Five straight conductors join the stator of a fan motor to the circuit board above it, so 100,000 are needed a year. Measured from the stator's top face, each stands in a 4 mm plastic boss whose socket, bored to suit, runs from 1.2 to 6 mm; three turns of 0.6 mm coil or sensor wire are wrapped and soldered just above the boss. It then passes a rubber sleeve in a 5 mm hole through an earthed floor at 18 to 21.2 mm, and is soldered into a 1.9 mm hole in the board, at 32 to 33.6 mm, carrying up to 1.6 A.

The pin has to stand up by itself, slip through rubber and find a hole it cannot be steered into. Brass C260 wire of 1.5 mm does this: it is stiff enough to stay upright, and it solders well once tinned. Current does not set the size, since 1.6 A over 1.77 mm² is only 0.9 A/mm².

In the 4 mm boss the wire leaves about 1.2 mm of plastic all round, and in the board's hole it has 0.2 mm of play on each side for errors of position.

With a smooth foot, only the socket's squeeze would keep the pin from turning or pulling out, and the plastic can lose that squeeze when the turns just above it are soldered. So the foot has a straight knurl from 0.5 to 4 mm above the end: ten teeth, raised to 1.6 mm across, bite about 0.05 mm into the plastic all round.

A length of 34 mm runs from the bottom of the socket to 1.6 mm above the board, enough for a solder fillet. Both ends have a 0.3 mm chamfer, so the foot starts in its socket and the tip opens the sleeve without cutting it. At 100,000 a year the pins are cut, pointed and knurled from coiled wire in a header, whose gripping dies also press the teeth, with almost no waste. Two of the ten teeth lie where the dies part, so that the dies open freely.

The part in FreeCAD (millimetres):

```python
"""Phase pin, its foot at z = 0, which is 1.2 mm above the stator's top face."""

import FreeCAD as App
import Part
from FreeCAD import Vector

PIN_D = 1.5
PIN_L = 34
PIN_POINT = 0.3
KNURL_D = 1.6
KNURL_ROOT_D = 1.4
KNURL_Z = (0.5, 4)
TEETH = 10

pin = Part.makeCylinder(PIN_D / 2, PIN_L)
pin = pin.makeChamfer(PIN_POINT, [e for e in pin.Edges if isinstance(e.Curve, Part.Circle)])

# The foot's knurl: the metal pressed out of the grooves raises the teeth
low, high = KNURL_Z
corners = [App.Rotation(Vector(0, 0, 1), k * 180 / TEETH).multVec(Vector((KNURL_ROOT_D if k % 2 else KNURL_D) / 2, 0, low))
           for k in range(2 * TEETH)]
teeth = Part.Face(Part.makePolygon(corners + corners[:1])).extrude(Vector(0, 0, high - low))
pin = pin.cut(Part.makeCylinder(PIN_D, high - low, Vector(0, 0, low))).fuse(teeth)

result = pin
Part.show(result)
```
